The shaft joins a small grinding wheel to its air turbine and turns at up to 94,000 rpm. Positions are in mm from its nose face.

- Nose: ER11 collet. Its nut has a 15 mm pilot bore, then M17 x 1 thread as far as 17.4, and squeezes a 15 x 2 O-ring at 18.7. The shaft must be held while the nut is turned.
- Fixed bearing cap: 26.8 mm recess from 32.5 to 35, then a 19 mm bore.
- Bearing pairs: 15 mm bore, 40 to 54; 12 mm bore, 107 to 119. A spacer lies between, a slinger behind to 123.5.
- Turbine: 123.5 to 132.5, air chamber at 125.9 to 129, 11 mm bore from there on. Ahead of the chamber a 9 x 2.5 rubber governor ring sits stretched on the shaft, 123.5 to 125.8. An M10 x 1 nut follows the turbine, to 140.
- Air: 6 bar, from a fixed 6 mm bore starting at 141.5.

Grinding pushes 20 N sideways, 53 mm ahead of the front pair's middle. Collet runout: 0.005 mm. Grit outside, oil mist inside. 100 a year.

Strength is no issue: 20 x 53 = 1,060 N mm on a 15 mm section gives 3 MPa. Runout and balance are. The shaft is turned from 31CrMoV9, nitrided, ground on every seat and in its collet cone, and balanced. Its threads stay soft and tough.

A thread alone centres a nut poorly, so a ground 14.994 mm pilot stands ahead of the M17. Flats 16 mm apart hold the shaft for tightening.

A 26 mm disc turns in the cap's recess with 0.4 mm round it and throws grit outward. Behind it an 18.5 mm shoulder takes the front pair. From there the seats step down, 15, 12, 11 and 10 mm, so all that sits on them goes on from the tail. The journals are ground 0.005 mm over the measured bores of their own bearings, so to at most 15.005 and 12.005 mm. They need it to grip the rings at speed: at 94,000 rpm the 15 mm rings open by about 0.004 mm.

The 5.9 mm tail runs in the fixed bore with 0.05 mm all round. A 4 mm hole takes the air forward to four 3 mm ports in the turbine's chamber.

CAD program (CadQuery, mm):

```python
"""Shaft."""

from math import radians, tan
import cadquery as cq

TIP_D = 15
NOSE_THREAD = 17
NECK_D = 18.5
DISC_D = 26
NOSE_THREAD_Z, NECK_Z, DISC_Z, DISC_END = (9.5, 17.4), 20, 33, 34.5
FLATS, FLATS_Z = 16, (22, 28)
ER_MOUTH, ER_ANGLE, ER_THROAT, ER_DEPTH = 11, 8, 7.5, 28  # ER11 collet seat, ISO 15488
ER_CONE = (ER_MOUTH - ER_THROAT) / 2 / tan(radians(ER_ANGLE))
FRONT_BORE, FRONT_W, REAR_BORE, FRONT_PAIR, REAR_PAIR = 15, 7, 12, 40, 107  # 71902 and 71901
FRONT_SHOULDER = NECK_D
SPINDLE_FIT = 0.005
PILOT_PLAY = 0.006
FRONT_JOURNAL, REAR_JOURNAL, SPACER_LAND, NUT_PILOT = FRONT_BORE + SPINDLE_FIT, REAR_BORE + SPINDLE_FIT, FRONT_BORE, TIP_D - PILOT_PLAY
SPACER_Z = FRONT_PAIR + 2 * FRONT_W
STEP_DOWN = REAR_PAIR - 5
ROTOR_SEAT, ROTOR_FIT, ROTOR_Z, ROTOR_END = 11, 0.02, 123.5, 132.5
TAIL_THREAD = 10
TAIL_END = 140.5
STUB_D = 6
SHAFT_END = 148
SEAT_Z, TAIL_Z, ROTOR_JOURNAL, STUB = ROTOR_Z - 0.5, ROTOR_END + 2, ROTOR_SEAT + ROTOR_FIT, STUB_D - 0.1
SHAFT_NOSE = [(0, 0), (TIP_D - 0.6, 0), (NUT_PILOT, 0.3), (NUT_PILOT, NOSE_THREAD_Z[0]), (NOSE_THREAD - 1.4, NOSE_THREAD_Z[0]),
              (NOSE_THREAD, NOSE_THREAD_Z[0] + 0.7), (NOSE_THREAD, NECK_Z),
              (NECK_D, NECK_Z), (NECK_D, DISC_Z), (DISC_D, DISC_Z), (DISC_D, DISC_END)]
NOSE_GROOVE, TAIL_RELIEF = (TIP_D + 0.2, NOSE_THREAD_Z[1], NECK_Z), (TAIL_THREAD - 1.4, TAIL_Z, TAIL_Z + 1.6)
JOURNAL_RELIEF, WAIST = (FRONT_BORE - 0.4, FRONT_PAIR, FRONT_PAIR + 1.1), (FRONT_BORE - 0.3, SPACER_Z + 5, STEP_DOWN - 7)
SHAFT_TAIL = [(0, SHAFT_END), (STUB, SHAFT_END), (STUB, TAIL_END), (TAIL_THREAD - 1.4, TAIL_END), (TAIL_THREAD, TAIL_END - 0.7), (TAIL_THREAD, TAIL_Z),
              (ROTOR_SEAT - 0.4, TAIL_Z), (ROTOR_JOURNAL, TAIL_Z - 0.4), (ROTOR_JOURNAL, SEAT_Z), (REAR_JOURNAL, SEAT_Z - 1),
              (REAR_JOURNAL, STEP_DOWN), (FRONT_BORE - 0.6, STEP_DOWN), (SPACER_LAND, STEP_DOWN - 0.8), (SPACER_LAND, WAIST[2]), (FRONT_JOURNAL, WAIST[1]),
              (FRONT_JOURNAL, FRONT_PAIR), (FRONT_SHOULDER, FRONT_PAIR), (FRONT_SHOULDER, DISC_END)]
SHAFT_BORE = [(0, 0), (ER_MOUTH + 0.8, 0), (ER_MOUTH - tan(radians(ER_ANGLE)), 0.5), (ER_THROAT, ER_CONE),
              (ER_THROAT, ER_DEPTH), (0, ER_DEPTH + 0.3 * ER_THROAT)]
RACE_END = ROTOR_Z + 2.4
PLENUM_END = ROTOR_Z + 5.5
NOZZLES = 4
TAIL_BORE_D, TAIL_PORT_D, TAIL_PORT_Z = 4, 3, (RACE_END + PLENUM_END) / 2
TAIL_BORE = [(0, SHAFT_END), (TAIL_BORE_D, SHAFT_END), (TAIL_BORE_D, RACE_END), (0, RACE_END - 0.3 * TAIL_BORE_D)]


def turned(corners):
    """Revolves an outline of diameters and heights about Z."""
    return cq.Workplane("XZ").polyline([(d / 2, z) for d, z in corners]).close().revolve(360, (0, 0, 0), (0, 1, 0))


def groove(root, z0, z1):
    """A ring that cuts a groove into an outside diameter."""
    return turned([(root, z0), (root + 10, z0), (root + 10, z1), (root, z1)])


shaft = turned(SHAFT_NOSE + SHAFT_TAIL[::-1])
for root, z0, z1 in (NOSE_GROOVE, TAIL_RELIEF, JOURNAL_RELIEF, WAIST):
    shaft = shaft.cut(groove(root, z0, z1))

shaft = shaft.cut(turned(SHAFT_BORE)).cut(turned(TAIL_BORE))

port = cq.Workplane("YZ", origin=(0, 0, TAIL_PORT_Z)).circle(TAIL_PORT_D / 2).extrude(ROTOR_SEAT)
for k in range(NOZZLES):
    shaft = shaft.cut(port.rotate((0, 0, 0), (0, 0, 1), k * 360 / NOZZLES))

flats = (
    cq.Workplane("XY", origin=(0, 0, FLATS_Z[0]))
    .pushPoints([(side * (FLATS / 2 + NECK_D) / 2, 0) for side in (1, -1)])
    .rect(NECK_D - FLATS / 2, 2 * NECK_D)
    .extrude(FLATS_Z[1] - FLATS_Z[0])
)

result = shaft.cut(flats)
```
